Three swinging blades of a robotic mower hang on this disc, which turns at 3,100 rpm with up to 0.45 N m. It bolts up against a hub's lower face, the datum for heights: the hub has a spigot, 14 mm across and 3 mm long, and three M4 threads on a 28 mm circle, whose screw heads are 3.1 mm high. Each blade weighs 2.5 g, pulls outward with 22 N and reaches 22 mm beyond its pivot; the tips must run on a 200 mm circle, with the blades' lower face 8 mm below the datum. The pivots are M4 screws with 6 mm of thread and a shoulder 1 mm long. From the fixed shield above, a collar between radius 24 and 26.4 hangs to 4 mm above the datum, and grass must not pass it; the shield's roof is 16 mm above the datum, falling to 7 mm at radius 100. Stones hit the blades. 30,000 discs a year.

The disc's own spin is harmless: at 29 m/s on the rim, 1,360 x 29² is 1.1 MPa. Stones decide, so it is PA6 with 30% glass, moulded 3 mm thick.

The tips fix the pivots at radius 78. Each has a brass M4 insert in a 12 mm boss, since blades are changed often and a plastic thread would wear out.

The outer part lies 4 mm lower than the middle. That puts its underside 7 mm below the datum, where the shoulder screws need it, and hides the hub's screw heads in the recess, out of the blades' way. The rim, 176 mm across, turns up 3 mm to stiffen the edge.

A ring 8 mm high stands round the shield's collar with about 2 mm gap, and overlaps it by 4 mm against grass. Three gates, one inside each pivot, keep the disc in balance, and their flows meet midway between the pivots. A short weld line still forms on the outer side of each insert's hole, where the melt closes behind the core pin, so moulded discs must be tried with stones.

Glass-filled nylon cracks from sharp inside corners when stones hit, so the feet of the bosses, the ring and the rim have a radius of 0.8 mm. Between boss and rim two such radii take 1.5 mm. The rim is therefore 2.15 mm thick at its foot, which leaves a gap of 1.6 mm; at 2.45 mm thick it would leave only 1.3 mm.

CAD program (OpenSCAD, mm):

```openscad
// Blade disc, the right way up and about the z axis; the datum, the hub's lower face, lies at z = 48.

$fn = 96;
eps = 0.01;

M4_CLEAR = 4.5;
BLADE_R = 78;
BLADES = 3;
INSERT = [4, 5.6, 8];  // a heat-set insert's thread, hole and length; its knurl is 6.3 across
INSERT_BOSS = 12;      // the boss round it
DISC_R = 88;
DISC_T = 3;
DISC_Z = 41;
FENCE = [29.2, 8];  // radius and height of the disc's labyrinth round the shield's collar
HUB_Z = 48;
HUB_PILOT = [14, 3];
HUB_PCD = 28;
ROOT_R = 0.8;  // inside corners at the feet of the bosses, the ring and the rim
BOSS_DRAFT = 1;

top = DISC_Z + DISC_T;

function unit(v) = v / norm(v);

// The arc of radius r that rounds corner p between its neighbours a and b.
function corner_arc(a, p, b, r, steps = 12) =
    let (
        u = unit(a - p),
        v = unit(b - p),
        half = acos(u * v) / 2,
        centre = p + unit(u + v) * r / sin(half),
        first = p + u * r / tan(half) - centre,
        last = p + v * r / tan(half) - centre,
        start = atan2(first[1], first[0]),
        sweep = sign(cross(first, last)) * (180 - 2 * half)
    )
    [for (i = [0 : steps])
        let (t = start + sweep * i / steps)
        centre + r * [cos(t), sin(t)]];

function xy(p) = [p[0], p[1]];

// A flat face through points [u, v] or [u, v, corner radius].
module profile(points) {
    n = len(points);
    polygon([for (k = [0 : n - 1])
        each len(points[k]) > 2
            ? corner_arc(xy(points[(k + n - 1) % n]), xy(points[k]),
                         xy(points[(k + 1) % n]), points[k][2])
            : [points[k]]]);
}

module ring_of(diameter, count, start = 0) {
    for (k = [0 : count - 1])
        rotate([0, 0, start + k * 360 / count])
            translate([diameter / 2, 0, 0])
                children();
}

module body() {
    r = FENCE[0];
    crest = HUB_Z + FENCE[1];
    bore_r = HUB_PILOT[0] / 2 + 0.05;
    rotate_extrude($fn = 288)
        profile([
            [bore_r, HUB_Z - DISC_T],
            [40, HUB_Z - DISC_T],
            [58, DISC_Z],
            // rim; leaves room for two radii beside a boss
            [DISC_R, DISC_Z],
            [DISC_R - 0.3, top + 3],
            [DISC_R - 2, top + 3],
            [DISC_R - 2.3, top, ROOT_R],
            [58, top],
            [40, HUB_Z],
            // fence
            [r + 1.2, HUB_Z, ROOT_R],
            [r + 0.9, crest],
            [r - 0.9, crest],
            [r - 1.2, HUB_Z, ROOT_R],
            [bore_r, HUB_Z]
        ]);
}

// A round boss that widens by its draft toward its filleted foot.
module insert_boss() {
    crest = DISC_Z + INSERT[2] + 3;
    foot_r = INSERT_BOSS / 2 + (crest - top) * tan(BOSS_DRAFT);
    rotate_extrude()
        profile([
            [0, DISC_Z + 1],
            [foot_r + ROOT_R, DISC_Z + 1],
            [foot_r + ROOT_R, top],
            [foot_r, top, ROOT_R],
            [INSERT_BOSS / 2, crest],
            [0, crest]
        ]);
}

difference() {
    union() {
        body();
        ring_of(2 * BLADE_R, BLADES, 90)
            insert_boss();
    }
    ring_of(2 * BLADE_R, BLADES, 90)
        translate([0, 0, DISC_Z - eps])
            cylinder(d = INSERT[1], h = INSERT[2] + 1 + eps);
    ring_of(HUB_PCD, 3, 90)
        translate([0, 0, DISC_Z])
            cylinder(d = M4_CLEAR, h = HUB_Z - DISC_Z + eps);
}
```
